- Job: keep a small focusing slide where a fingernail leaves it. A drag of 3 to 25 N is right.
- The slide moves on two upright smooth pins of Ø2.36, 10 mm apart. Both stand 0.3 mm proud of a flat brass floor, inside a level groove 2.6 mm high and open at both ends, 19.2 mm apart.
- Datum: an M2 screw with a Ø3.8 head in that floor, midway between the pins. The groove runs from 9.55 to 12.15 mm above it.
- From the groove a slot 4.7 mm wide leads down past the screw to 2.15 mm below it. A second screw's head is sunk under the floor, 7.6 mm above the datum.
- The pins slide 4 mm; the drag should be the same all the way.
- Outdoors, −40 to 70 °C, not magnetic. 3,000 a year.

The pins already stand 0.3 mm proud of the floor, so a flat spring screwed to that floor is bent by exactly that much and needs no adjusting. It presses both pins back into their bores, which also takes up their play.

The space suggests a tee. The arms are 15.2 mm long and 2.3 mm high and lie across both pins. The stem is 4.4 mm wide and runs down to the screw, so most of its length can bend. It also covers the sunk screw. I keep 0.15 mm clear along the straight edges and round the inner corners to 0.4 mm, where the bending would otherwise start a crack. That rounding leaves 0.05 mm to the brass corners where the slot meets the groove.

Hard phosphor bronze, 0.6 mm thick, stays springy and isn't magnetic. I estimate about 6 N of drag, to be tested. The plate rubs on plain lengths of pin at every height, so the drag doesn't change with travel. It is cut flat by laser, tumbled and blackened.

The part in CadQuery (millimetres):

```python
"""Friction plate. A tee, screwed down at its foot; y is the height, and the brief's datum screw is at y = 9.6."""

import cadquery as cq

M2_CLEAR = 2.2
PRISM_W = 15.2
PLATE_T = 0.6
PLATE_W = 4.4
PLATE_FOOT, PLATE_TOP, ARM_H, LOWER_SCREW_Z = 7.6, 21.6, 2.3, 9.6

result = (
    cq.Workplane("XY")
    .polyline([
        (-PLATE_W / 2, PLATE_FOOT),
        (PLATE_W / 2, PLATE_FOOT),
        (PLATE_W / 2, PLATE_TOP - ARM_H),
        (PRISM_W / 2, PLATE_TOP - ARM_H),
        (PRISM_W / 2, PLATE_TOP),
        (-PRISM_W / 2, PLATE_TOP),
        (-PRISM_W / 2, PLATE_TOP - ARM_H),
        (-PLATE_W / 2, PLATE_TOP - ARM_H),
    ])
    .close()
    .moveTo(0, LOWER_SCREW_Z)
    .circle(M2_CLEAR / 2)
    .extrude(PLATE_T)
    # the inner corners under the arms
    .edges("|Z")
    .edges(cq.selectors.BoxSelector(
        (-PLATE_W / 2 - 0.1, PLATE_TOP - ARM_H - 0.1, 0),
        (PLATE_W / 2 + 0.1, PLATE_TOP - ARM_H + 0.1, PLATE_T),
    ))
    .fillet(0.4)
    # the ends of the arms
    .edges("|Z").edges("<X or >X").fillet(0.6)
    # the foot
    .edges("|Z").edges("<Y").fillet(1.2)
)
```
